Only two M4 screws, 71 mm apart at the middle of the long sides, hold the cast lid of a motor's terminal box, yet the joint must keep out dust and splashing water and survive being opened by fitters. In the plane of the joint, from its centre, the facing rims are 65 mm wide and 80 mm long with openings up to 57 × 70 mm, and neither is machined. Pads beside the screws, more than 32.4 mm from the centre line, stop the lid with the rims 1.3 mm apart; 3,000 lids are fitted a year.

With two screws on an 80 mm rim, the ends of the joint get little pressure, and cast faces are not quite flat. Solid rubber would need more force than the lid can pass on there. Closed-cell foam seals at a light squeeze and follows the unevenness.

It is 2 mm thick, so the fixed gap of 1.3 mm squeezes it by about a third. That leaves enough travel for rims that are a few tenths out, and the pads keep an eager fitter from crushing it.

The outline is 64 × 79.3 mm and the window 55 × 70.1 mm, which gives a band of about 4.5 mm all round. At 32 mm from the centre line its edge just clears the pads, so no foam is trapped under them.

A steel-rule die cuts it from sheet with an adhesive back. It stays on the lid when the box is opened.

The part in CadQuery (millimetres):

```python
"""Lid gasket."""

from math import cos, radians
import cadquery as cq

BOX_W = 60
BOX_L = 70
BOX_CORNER_R = 2.5
JOINT_SLOPE = 22
RIM_L = 74.5
FOAM_T = 2
LID_GASKET_W = 64
BOX_WALL = 2.5
JOINT_STRETCH = 1 / cos(radians(JOINT_SLOPE))


def rounded_plate(length, width, r):
    return cq.Workplane("XY").rect(length, width).extrude(FOAM_T).edges("|Z").fillet(r)


window = rounded_plate(BOX_W - 2 * BOX_WALL, (BOX_L - 2 * BOX_WALL) * JOINT_STRETCH, 2)
gasket = rounded_plate(LID_GASKET_W, (RIM_L - 1) * JOINT_STRETCH, BOX_CORNER_R + 0.5).cut(window)

result = gasket
```
